- Turns a robot's wrist drive through 90° and passes it to a reducer's hollow input. Datum: the point where the two axes cross; distances run along this gear's axis.
- Mating gear: 28 teeth, module 2, 6 mm face, same speed.
- Reducer input: 38 mm across, 29 mm bore, end face at 43 mm, four M3 threads on a 33.5 mm circle. A shim of about 0.46 mm lies between. Round the input, the reducer's fixed hub starts at 46 mm.
- Inside, a separate sleeve 26 mm across turns. Its bearing, 42 mm outside, lies from 28 to 35 mm, with a 0.5 mm shim behind.
- The narrowest opening that the gear passes in assembly is 60 mm.
- Under 4 N m, up to 3,750 rpm, in grease.
- Play must be small and adjustable.
- 300 a year.

Equal speed means 28 teeth here too, with a 56 mm pitch circle. The force is small, 4 / 0.026 = 154 N, so accuracy matters more than strength. I cut the teeth in steel that is already at 450 HB, so no quench warps them, and grind both seats.

The inside is stacked closely. The bearing sits in a 42.03 mm bore, and its shim ends at 35.5 mm. M3 heads, 3 mm high, fill 36 to 39 mm. Then comes a web up to 42.54 mm, through which four screws pull the gear onto the reducer. The 40 mm bore there clears the heads by 0.5 mm. The web's 27.5 mm hole clears the turning sleeve by 0.75 mm.

A lip reaches 2.5 mm over the reducer's 38 mm end and centres the gear. It ends at 45.5 mm, 0.5 mm short of the fixed hub. The heel is trimmed to 57.6 mm, which passes the opening.

The part in FreeCAD (millimetres):

```python
"""Bend mitre."""

import math
import FreeCAD as App
import Part
from FreeCAD import Vector

LEAD_IN = 0.5
SLIDE = 0.04
CLEAR = {3: 3.4, 4: 4.5, 5: 5.5, 6: 6.6, 8: 9.0, 10: 11.0, 12: 13.5, 16: 17.5, 20: 22.0}
ORIGIN, AXIS = Vector(0, 0, 0), Vector(0, 0, 1)


def sin(degrees):
    return math.sin(math.radians(degrees))


def cos(degrees):
    return math.cos(math.radians(degrees))


def circle_of(count, d, z=0, start=0):
    """Places on a bolt circle."""
    angles = [start + 360 * k / count for k in range(count)]
    return [Vector(d / 2 * cos(a), d / 2 * sin(a), z) for a in angles]


BACKLASH = 0.08  # off each tooth


def half_tooth(module, teeth, r):
    """Half the angle that an involute tooth of 20 degrees takes up at a radius."""
    pitch = module * teeth / 2

    def involute(radius):
        angle = math.acos(min(1, pitch * cos(20) / radius))
        return math.tan(angle) - angle

    return math.degrees(math.pi / 2 / teeth - BACKLASH / 2 / pitch + involute(pitch) - involute(r))


BEARINGS = {"6806": (30, 42, 7)}
WAVE_SHAFT, WAVE_END, WAVE_SHAFT_CIRCLE = 38, 34, 33.5

EASY = 0.03
SHIM = 0.5  # as drawn; each shim in the wrist is picked from 0.1 to 0.9
OUTER_BORE = 40
MITRE_MODULE = 2
TEETH, WIDTH = 28, 6
MITRE_ROOT, MITRE_FILLET = -1.25 * MITRE_MODULE, -0.9 * MITRE_MODULE  # heights over the pitch cone
MITRE_RIM = 0.8  # how far the trimmed heel stands out over the pitch circle
MITRE_BACK = 28
SLEEVE_BEARING = MITRE_BACK + BEARINGS["6806"][2]
FACE4 = 77

CONE_DISTANCE = MITRE_MODULE * TEETH / 2 / sin(45)
MITRE_TOE = (CONE_DISTANCE - WIDTH) * sin(45)


def mitre_crown(front, back):
    """The corners (radius, z) of a blank from the radius where its front cone starts, over the tips, to the radius where its back cone ends."""
    heel, rise = MITRE_MODULE * TEETH / 2, MITRE_MODULE * sin(45)
    toe, spread, outside = MITRE_TOE, (heel + rise) / (heel - rise), heel + MITRE_RIM
    tips = [(toe, toe), (toe * spread, toe), (outside, outside / spread), (outside, heel - MITRE_RIM)]
    return [(front, 2 * toe - front), *tips, (back, 2 * heel - back)]


def mitre_flank(height):
    """The point of the +y flank, on the heel, at a height over the pitch cone: the involute of the back cone's spur gear."""
    teeth = TEETH / cos(45)
    angle = (180 / teeth - half_tooth(MITRE_MODULE, teeth, CONE_DISTANCE + height)) / cos(45)
    angle *= math.sqrt(max(0, 1 - (min(height - MITRE_FILLET, 0) / (MITRE_ROOT - MITRE_FILLET)) ** 2))
    r = (CONE_DISTANCE + height) * sin(45)
    return Vector(r * cos(angle), r * sin(angle), (CONE_DISTANCE - height) * sin(45))


def mitre_heights(fillet, flank):
    """So many heights over the round root, and so many up the flank."""
    root = [MITRE_FILLET + (MITRE_ROOT - MITRE_FILLET) * cos(90 * k / fillet) for k in range(fillet)]
    return root + [MITRE_FILLET + (-MITRE_ROOT - MITRE_FILLET) * k / flank for k in range(flank + 1)]


def mitre_spaces():
    def section(scale):
        flank = [mitre_flank(h) for h in mitre_heights(4, 9)]
        points = [p * (scale * CONE_DISTANCE / ((p.x + p.z) * sin(45))) for p in flank]
        mirrored = [Vector(p.x, -p.y, p.z) for p in points]
        curve = Part.BSplineCurve()
        curve.interpolate(mirrored[:0:-1] + points)
        return Part.Wire([curve.toShape(), Part.LineSegment(points[-1], mirrored[-1]).toShape()])

    space = Part.makeLoft([section(0.9 - WIDTH / CONE_DISTANCE), section(1.2)], True, True)
    return [space.rotated(ORIGIN, AXIS, 360 * k / TEETH) for k in range(TEETH)]


FACE_SHIM = 0.46  # the shim between gear and reducer
OUTSIDE, FACE = 50, FACE4 - WAVE_END
INPUT_LIP, INPUT_WEB, WEB_BORE = 2.5, 4, 27.5

SCREW_SEAT = FACE - INPUT_WEB  # where the heads of its screws bear
OWN_FACE = FACE - FACE_SHIM  # where the gear's web ends: a shim's thickness short of the reducer's end face


def input_end_profile():
    """The corners (radius, z), with a lead-in on each square outer edge."""
    outside, pilot, web = OUTSIDE / 2, (WAVE_SHAFT + SLIDE) / 2, WEB_BORE / 2
    seat, seat_end = (BEARINGS["6806"][1] + EASY) / 2, SLEEVE_BEARING + SHIM
    top = FACE + INPUT_LIP
    return [
        *mitre_crown(seat, outside),
        (outside, top - LEAD_IN),
        (outside - LEAD_IN, top),
        (pilot + LEAD_IN, top),
        (pilot, top - LEAD_IN),
        (pilot, OWN_FACE),
        (web + LEAD_IN, OWN_FACE),
        (web, OWN_FACE - LEAD_IN),
        (web, SCREW_SEAT + LEAD_IN),
        (web + LEAD_IN, SCREW_SEAT),
        (OUTER_BORE / 2, SCREW_SEAT),
        (OUTER_BORE / 2, seat_end),
        (seat, seat_end),
    ]


def input_end_holes():
    places = circle_of(4, WAVE_SHAFT_CIRCLE, SCREW_SEAT - 1, 45)
    return [Part.makeCylinder(CLEAR[3] / 2, OWN_FACE - SCREW_SEAT + 2, p) for p in places]


def make_input_end():
    corners = [Vector(r, 0, z) for r, z in input_end_profile()]
    body = Part.Face(Part.makePolygon(corners + corners[:1])).revolve(ORIGIN, AXIS, 360)
    return body.cut(input_end_holes() + mitre_spaces()).removeSplitter()


result = make_input_end()
Part.show(result)
```
